A laser scanner sits ahead of a wheelchair's front wheel, and this piece holds it out there. Measure forward and up from the wheel's axle.

It is welded to the end of a 22 mm tube that runs sideways, at 62 forward and 141 up. The scanner's plate hangs under it: top face at 62 up, with 4.5 mm holes at 136 and 148 forward. The scanner stands on that plate: its body reaches back to 156 forward, up to 100. From there up to the crown, the pod has a wall behind the scanner's window, which reaches back to 142 forward. Stay behind both. The plastic pod slides on from the front through a 6.5 mm slot. Its crown needs steadying in a socket between 132 and 147 up, which ends, open, at 213 forward.

At full travel the wheel turns in a circle of 125 mm radius about a point 9 behind and 17 above the datum. Stay outside it.

People will bump the pod: 200 N sideways or 400 N down, at 181 forward. The scanner mustn't be left out of line. Build rate: 120 a year.

Everything lies in one plane behind a 6.5 mm slot, so a flat part cut from 6 mm S355 does the job without a bend.

The sideways bump decides the thickness, as it bends the plate the weak way. 200 N acts 108 mm ahead of the tube's edge, where the arm is about 33 mm deep: 21.6 N m / 195 mm³ = 111 MPa. The downward 400 N acts on the full depth and gives only about 41 MPa.

Round the tube the plate forms an eye 29 mm across, which leaves 3.5 mm for the weld and clears the wheel by over 3 mm. A finger 14.6 mm deep reaches to 205 forward into the pod's crown. If it took the whole sideways load, it would see 98 MPa.

The foot is 28 mm long. Two M4 threads, 10 mm deep, go up into its edge, with 1 mm of steel on either side.

The part in FreeCAD (millimetres):

```python
"""Scanner arm, drawn flat from the wheel's axle: x runs to the rear, so places forward are negative, y runs up, and z through the plate.

UP and REAR are only names for z and y here: on the chair, REAR points up and UP sideways.
"""

import FreeCAD as App
import Part
from FreeCAD import Vector

UP = Vector(0, 0, 1)
REAR = Vector(0, 1, 0)
PITCH = {3: 0.5, 4: 0.7, 5: 0.8, 6: 1.0, 8: 1.25}  # ISO metric coarse
DRILL_POINT = 0.3  # of the diameter, at 118 degrees
WALL = 3


def tapped(size, depth, places, along):
    """Tapped holes; blind ones are drilled three pitches deeper than their thread.

    They end in the drill's point; a thread is plain, at its major diameter.
    """
    d = round(size - PITCH[size] + 0.01, 1)
    drilled = depth + 3 * PITCH[size]
    holes = []
    for at in places:
        thread = Part.makeCylinder(size / 2, depth + 0.5, at - along * 0.5, along)
        core = Part.makeCylinder(d / 2, drilled, at, along)
        point = Part.makeCone(d / 2, 0, DRILL_POINT * d, at + along * drilled, along)
        holes.append(thread.multiFuse([core, point]).removeSplitter())
    return holes


NOSE_Y = -181
NOSE_FROM = 59
SCAN_TO = 129
BAND_FROM = 150
NOSE_PLATE_T = 3
STRUT_T = 6
BRIDGE_AT = (-62, 141)
BRIDGE_EYE = 14.5
SCANNER_FOOT = (-155, -127)
FOOT_SCREWS = (-148, -136)
FINGER_END, FINGER_FROM, FINGER_TO = -205, SCAN_TO + WALL + 0.2, BAND_FROM - WALL - 0.2
SCANNER_ARM_HOLES = tapped(4, 10, [Vector(y, NOSE_FROM + NOSE_PLATE_T, STRUT_T / 2) for y in FOOT_SCREWS], REAR)


def make_scanner_arm():
    (y, z), (toe, heel), sole, neck = BRIDGE_AT, SCANNER_FOOT, NOSE_FROM + NOSE_PLATE_T, NOSE_Y + 43
    outline = [(toe, sole), (heel, sole), (-98, 104), (y + 4, z - 12), (y, z + 12), (neck, FINGER_TO), (FINGER_END, FINGER_TO), (FINGER_END, FINGER_FROM), (neck, FINGER_FROM),
               (neck, 96), (toe, 80)]
    points = [Vector(px, py, 0) for px, py in outline]
    arm = Part.Face(Part.makePolygon(points + points[:1])).extrude(UP * STRUT_T)
    corners = [e for e in arm.Edges if e.BoundBox.ZLength > STRUT_T / 2]
    arm = arm.makeFillet(3, corners)
    eye = Part.makeCylinder(BRIDGE_EYE, STRUT_T, Vector(y, z, 0), UP)
    arm = arm.fuse(eye).removeSplitter()
    for hole in SCANNER_ARM_HOLES:
        arm = arm.cut(hole)
    return arm


result = make_scanner_arm()
Part.show(result)
```
